Closing the rear of a handheld welding extruder's gearbox, this flange carries the 0.95 kg motor and the tool's earth point; 3,000 are made a year. Places are (right, up) in mm from the screw's axis and depths run rearward from the joint with the bearing plate, which has four M4 screws at (35, 12), (±35, -20.5) and (-31.5, 38.5) and 3 mm dowels standing out 5.5 mm at (±36, -12). A gear 49.2 mm across turns at (-13, 15) to 8 mm depth, with a 626 bearing and a 1.2 mm wave washer behind it from 9.5 mm; the motor, at (0, -12), seats at 21.5 mm with a 16 mm pilot 2.5 mm long, an 8 mm shaft needing an 8 x 16 x 7 seal, and M4 threads at 51 x 12 mm, while the shells clamp a 5 mm eye 49 mm up at 13 mm depth, and two M4 earth terminals must be reached from the left, below the gearbox.

The motor's pinion must run 30 mm from the gear's axis, so the motor's pilot and the gear's bearing are both seated in this one piece. I cast it in A380 in a metal mould and bore it afterwards. One 16 mm bore takes the shaft seal and, behind it, the motor's pilot, which saves a second seat.

The gear room is 9.5 mm deep with a 4 mm floor. That floor is too thin for a bearing and washer 7.2 mm deep, so a boss stands out behind it. Ribs join this boss and the motor's four screw bosses.

The motor's screws go in from the gear side. Their heads are sunk to 12.5 mm, so their tops lie at 8.5 mm, 0.5 mm behind the gear. The motor is therefore bolted on before the gearbox is closed.

A tab below carries two M4 earth threads 9.5 mm apart, so the cord's earth has a screw of its own. Its left face is milled bright for good contact. Small eyes on the back take cable ties.

CAD program (CadQuery, mm):

```python
"""Motor flange."""

import math
import cadquery as cq

DRAFT, CORE_DRAFT, CAST_FILLET, CAST_STOCK = 1.5, 3, 1, 0.6  # of the castings
STAGES = [(1, 52, 12, 0.35), (0.8, 56, 13, 0.35), (0.6, 80, 20, 0)]  # module, wheel's teeth, pinion's teeth, pinion's shift; from the screw to the motor
SLOW_ANGLE, MOTOR_DROP = 72, 12
CASE_WALL = 3
PLATE_X = 268
PLATE_T = 8.5
COVER_ROOM = 9.5
COVER_L = 13.5
MOTOR_X = 298
MOTOR_SCREW_X = 289
CASE_SCREWS, CASE_DOWELS = [(35, 12), (35, -20.5), (-35, -20.5), (-31.5, 38.5)], [(36, -12), (-36, -12)]
CASE_BOSS_D = 9
DOWEL_D = 3
DOWEL_DEPTH = 6
LUG_T, LUG_R, LUG_CUTTER = 5, 6, 6
BEARINGS = {"6003": (17, 35, 10, 22.8), "608": (8, 22, 7, 12.5), "626": (6, 19, 6, 10.2)}  # bore, outside, width, over the inner ring
WAVE_H = 1.2
SEAL_D = 16
SEAL_W = 7
MOTOR_PILOT_L = 2.5
LEAD_IN = 0.5
EARTH_TAB_Z, EARTH_TAB_T, EARTH_TAB_W, EARTH_TAB_L, EARTH_PITCH = -46, 7, 12, 20, 9.5  # it hangs under the motor flange, and lies open when the left shell is off
MOTOR_HOLES = (51, 12)
SHELL_SCREW = (289.5, 49)  # passes through the gearbox's lug
RIB_W = 3
TIE_EYES, TIE_EYE_L, TIE_EYE_T, TIE_HOLE_X, TIE_HOLE_D = [(-35, 8), (-35, -10)], 5, 4, 293.8, 4  # on the motor flange, for cable ties 2.5 x 1
LUG_TIE_HOLE = (280.5, 50.5)
LUG_SLOPE = 30
COVER_X = PLATE_X + PLATE_T
SEAL_X = MOTOR_X - MOTOR_PILOT_L - 0.5 - SEAL_W
CENTRES = [module * (wheel + pinion) / 2 for module, wheel, pinion, _ in STAGES]


def polar(radius, angle, about=(0, 0)):
    return about[0] + radius * math.cos(math.radians(angle)), about[1] + radius * math.sin(math.radians(angle))


def heading(a, b):
    return math.degrees(math.atan2(b[1] - a[1], b[0] - a[0]))


MOTOR_AT = (0, -MOTOR_DROP)
SLOW_AT = polar(CENTRES[0], SLOW_ANGLE)
SPAN = math.dist(MOTOR_AT, SLOW_AT)
FAST_AT = polar(CENTRES[2], heading(MOTOR_AT, SLOW_AT) + math.degrees(math.acos((CENTRES[2] ** 2 + SPAN**2 - CENTRES[1] ** 2) / (2 * CENTRES[2] * SPAN))), MOTOR_AT)
MOTOR_SCREWS = [(i * MOTOR_HOLES[0] / 2, j * MOTOR_HOLES[1] / 2 - MOTOR_DROP) for i in (-1, 1) for j in (-1, 1)]
EARTHS = [(EARTH_TAB_Z + side * EARTH_PITCH / 2, EARTH_TAB_W / 2) for side in (1, -1)]  # y, z: for the cord alone, and for heater tube and heat sink


def turned(*profile):
    """A round piece about z; the profile's points are (diameter, z)."""
    return cq.Workplane("XZ").polyline([(d / 2, z) for d, z in profile]).close().revolve(360, (0, 0, 0), (0, 1, 0))


def belt(*circles):
    """The face inside a taut line round circles (centre, radius), given anticlockwise."""
    pairs = list(zip(circles, circles[1:] + circles[:1]))
    normals = [heading(a, b) - math.degrees(math.acos((r - s) / math.dist(a, b))) for (a, r), (b, s) in pairs]
    edges = []
    for k, ((a, r), (b, s)) in enumerate(pairs):
        wrap = (normals[k] - normals[k - 1]) % 360
        edges.append(cq.Edge.makeThreePointArc(*[cq.Vector(*polar(r, normals[k] - wrap * part, a), 0) for part in (1, 0.5, 0)]))
        edges.append(cq.Edge.makeLine(cq.Vector(*polar(r, normals[k], a), 0), cq.Vector(*polar(s, normals[k], b), 0)))
    return cq.Face.makeFromWires(cq.Wire.assembleEdges(edges))


def rectangle(x0, x1, y0, y1, radius):
    x0, x1, y0, y1 = x0 + radius, x1 - radius, y0 + radius, y1 - radius
    return belt(*[(at, radius) for at in ((x0, y0), (x1, y0), (x1, y1), (x0, y1))])


def narrowed(outline, inset, z):
    """The edges round a face without sharp corners, in order, moved inward and to the level z."""
    rest, path, straight = list(outline.outerWire().Edges()), [], []
    here = rest[0].positionAt(0)
    while rest:
        ends = [(k, end) for k in range(len(rest)) for end in (0, 1)]
        k, end = min(ends, key=lambda pick: (rest[pick[0]].positionAt(pick[1]) - here).Length)
        edge = rest.pop(k)
        path += [(edge.positionAt(at), edge.tangentAt(at) * (1 - 2 * end)) for at in (end, 0.5)]
        straight.append(edge.geomType() == "LINE")
        here = edge.positionAt(1 - end)
    area = sum(a.x * b.y - a.y * b.x for (a, _), (b, _) in zip(path, path[1:] + path[:1]))
    way = math.copysign(inset, area)
    points = [cq.Vector(at.x - way * along.y, at.y + way * along.x, z) for at, along in path]
    edges = []
    for k, line in enumerate(straight):
        start, middle, end = points[2 * k], points[2 * k + 1], points[(2 * k + 2) % len(points)]
        edges.append(cq.Edge.makeLine(start, end) if line else cq.Edge.makeThreePointArc(start, middle, end))
    return edges


def flank(low, high):
    """The plane or conical face between two parallel lines or two arcs about one axis."""
    if low.geomType() == "LINE":
        corners = [low.startPoint(), low.endPoint(), high.endPoint(), high.startPoint()]
        return cq.Face.makeFromWires(cq.Wire.makePolygon(corners, close=True))
    foot, start, tip = low.arcCenter(), low.startPoint(), high.startPoint()
    profile = cq.Wire.makePolygon([start, tip, cq.Vector(foot.x, foot.y, tip.z), foot], close=True)
    axis = (start - foot).cross(low.tangentAt(0))
    wedge = cq.Solid.revolve(profile, [], math.degrees(low.Length() / low.radius()), foot, foot + axis)
    return [face for face in wedge.Faces() if face.geomType() == "CONE"][0]


def drafted(outline, z0, z1, angle=DRAFT, edge=CAST_FILLET):
    """A casting's wall or core: the outline at z0 narrows by the draft toward z1, where its edge is rounded."""
    low = narrowed(outline, 0, z0)
    high = narrowed(outline, (z1 - z0) * math.tan(math.radians(angle)), z1)
    ends = [cq.Face.makeFromWires(cq.Wire.assembleEdges(edges)) for edges in (low, high)]
    shell = cq.Shell.makeShell(ends + [flank(a, b) for a, b in zip(low, high)])
    body = cq.Workplane(obj=cq.Solid.makeSolid(shell))
    return body.faces(">Z").edges().fillet(edge) if edge else body


def wheel_room(stage):
    module, teeth, _, shift = STAGES[stage]
    return module * (teeth / 2 + 1 - shift) + 1


def case_outline(inset=0):
    """The joint face of the gearbox: round the four screws and the wheels."""
    right, low_right, low_left, top = ((at, CASE_BOSS_D / 2) for at in CASE_SCREWS)
    fast = (FAST_AT, wheel_room(2) + CASE_WALL + 0.2)
    circles = [low_right, right, fast, top, fast, low_left, ((0, 0), wheel_room(0) + 2 * CASE_WALL)]
    return belt(*[(at, r - inset) for at, r in circles])


def wall_boss(*places):
    """A boss round one or two holes, with flanks that slope into the gearbox's wall."""
    middle = [sum(values) / len(places) for values in zip(*places)]
    foot = polar(2 * CASE_BOSS_D, heading((0, 0), middle), middle)
    return belt(*[(at, DOWEL_D if at in CASE_DOWELS else CASE_BOSS_D / 2 - 0.6) for at in places], (foot, 1.5 * CASE_BOSS_D))


def case_room():
    """The outline of the hollow behind the joint face."""
    right, low_right, low_left, top = CASE_SCREWS
    bosses = [wall_boss(right), wall_boss(top), wall_boss(CASE_DOWELS[0], low_right), wall_boss(low_left, CASE_DOWELS[1])]
    room = case_outline(CASE_WALL).cut(*bosses).Faces()[0].outerWire()
    return cq.Face.makeFromWires(room.offset2D(-2)[0].offset2D(2)[0])


(_, seat, width, _), top = BEARINGS["626"], MOTOR_X - COVER_X

# bosses for the seal, the bearing and the motor's screws, joined by ribs
bosses_and_ribs = (
    cq.Workplane("XY")
    .pushPoints([MOTOR_AT])
    .circle((SEAL_D + 7) / 2)
    .extrude(1)
    .pushPoints([FAST_AT])
    .circle((seat + 7) / 2)
    .extrude(1)
    .pushPoints(MOTOR_SCREWS)
    .circle(CASE_BOSS_D / 2)
    .extrude(1)
    .pushPoints([(0, y) for _, y in MOTOR_SCREWS[:2]])
    .rect(MOTOR_HOLES[0], RIB_W)
    .extrude(1)
    .pushPoints([((MOTOR_AT[0] + FAST_AT[0]) / 2, (MOTOR_AT[1] + FAST_AT[1]) / 2)])
    .slot2D(CENTRES[2] + RIB_W, RIB_W, heading(MOTOR_AT, FAST_AT))
    .extrude(1)
)
web = cq.Face.makeFromWires(bosses_and_ribs.faces(">Z").val().outerWire())
web = web.fillet2D(1.5, [corner for edge in web.Edges() if edge.geomType() == "LINE" for corner in edge.Vertices()])

flange = drafted(case_outline(), -CAST_STOCK, COVER_L).union(drafted(web, COVER_L, top, 2, 0))
for y, z in TIE_EYES:
    eye = belt(((y, z - TIE_EYE_L / 2), TIE_EYE_T / 2), ((y, z + TIE_EYE_L / 2), TIE_EYE_T / 2))
    flange = flange.union(drafted(eye, COVER_L, top, 2, 0))

# the edges at which the bosses rise from the casting's face
face = flange.faces("|Z").filter(lambda f: abs(f.Center().z - COVER_L) < 0.1).val()
flange = flange.newObject([edge for wire in face.innerWires() for edge in wire.Edges()]).fillet(CAST_FILLET)

# the eye that the shells' bosses clamp between them
root = FAST_AT[1] + seat + 1
half = LUG_T / 2 + 1.5 * CAST_STOCK
lead_room = cq.Plane(origin=(0, root, COVER_L + 0.5), xDir=(1, 0, 0), normal=(0, *polar(1, 90 + LUG_SLOPE)))  # the eye's heel slopes away from the air element's terminal
lug = drafted(rectangle(-half, half, root, SHELL_SCREW[1] + LUG_R, 2), -CAST_STOCK, SHELL_SCREW[0] - COVER_X + LUG_R)
lug = lug.cut(cq.Workplane(lead_room).rect(60, 60).extrude(20))

tab = drafted(rectangle(-EARTH_TAB_T / 2 - 1.5 * CAST_STOCK, EARTH_TAB_T / 2, EARTH_TAB_Z - EARTH_TAB_L / 2 + 0.3, 0, 1.5), -CAST_STOCK, EARTH_TAB_W)

flange = (
    flange.union(lug)
    .union(tab)
    .cut(drafted(case_room(), -CAST_STOCK, COVER_ROOM, CORE_DRAFT))
    .cut(cq.Workplane("XY", origin=(0, 0, -10)).rect(200, 200).extrude(10))
)

# 626, H7: it floats against its wave washer
bearing_end = COVER_ROOM + width + WAVE_H
bearing_seat = turned((0, COVER_ROOM), (seat + 2 * LEAD_IN, COVER_ROOM), (seat, COVER_ROOM + LEAD_IN), (seat, bearing_end), (0, bearing_end))
flange = flange.cut(bearing_seat.translate((*FAST_AT, 0)))

# takes the seal and centres the motor
seal_z = SEAL_X - COVER_X
seal_seat = turned(
    (0, COVER_ROOM),
    (SEAL_D - 4, COVER_ROOM),
    (SEAL_D - 4, seal_z),
    (SEAL_D, seal_z),
    (SEAL_D, top - LEAD_IN),
    (SEAL_D + 2 * LEAD_IN, top),
    (0, top),
)
flange = flange.cut(seal_seat.translate((*MOTOR_AT, 0)))

flange = flange.cut(cq.Workplane("XY").pushPoints(CASE_SCREWS + MOTOR_SCREWS).circle(4.5 / 2).extrude(top))
flange = flange.cut(cq.Workplane("XY").pushPoints(MOTOR_SCREWS).circle(7.5 / 2).extrude(MOTOR_SCREW_X - COVER_X))

# blind seats for the dowels, with their pilot holes a little deeper
pilot = DOWEL_D - 0.2
dowel_seat = turned(
    (0, 0),
    (DOWEL_D, 0),
    (DOWEL_D, DOWEL_DEPTH),
    (pilot, DOWEL_DEPTH),
    (pilot, DOWEL_DEPTH + 1),
    (0, DOWEL_DEPTH + 1 + pilot / 2 / math.tan(math.radians(70))),
)
for at in CASE_DOWELS:
    flange = flange.cut(dowel_seat.translate((*at, 0)))

# bright seat for the earth terminals
earth_seat = cq.Workplane("XY").center(-0.75 * EARTH_TAB_T, EARTH_TAB_Z).rect(EARTH_TAB_T / 2, EARTH_TAB_L).extrude(top)
flange = flange.cut(earth_seat)
flange = flange.cut(cq.Workplane("YZ").pushPoints(EARTHS).circle(4 / 2).extrude(EARTH_TAB_T, both=True))

# holes for the cable ties
tie_holes = cq.Workplane("YZ", origin=(TIE_EYES[0][0], 0, 0)).pushPoints([(z, TIE_HOLE_X - COVER_X) for _, z in TIE_EYES])
flange = flange.cut(tie_holes.circle(TIE_HOLE_D / 2).extrude(TIE_EYE_T / 2, both=True))
flange = flange.cut(cq.Workplane("YZ").center(LUG_TIE_HOLE[1], LUG_TIE_HOLE[0] - COVER_X).circle(TIE_HOLE_D / 2).extrude(LUG_T, both=True))

# the cutter's pass along each flank of the eye, and the eye's hole
y0, y1 = SHELL_SCREW[1] + 1 - LUG_R, SHELL_SCREW[1] + 2 * LUG_R
passes = (
    cq.Workplane("XY", origin=(0, 0, LUG_R + 1))
    .pushPoints([(side * (LUG_T + LUG_CUTTER) / 2, (y0 + y1) / 2) for side in (-1, 1)])
    .slot2D(y1 - y0 + LUG_CUTTER, LUG_CUTTER, 90)
    .extrude(top - LUG_R - 1)
)
flange = flange.cut(passes)
flange = flange.cut(cq.Workplane("YZ").center(SHELL_SCREW[1], SHELL_SCREW[0] - COVER_X).circle(3.8 / 2).extrude(LUG_T, both=True))

result = flange
```
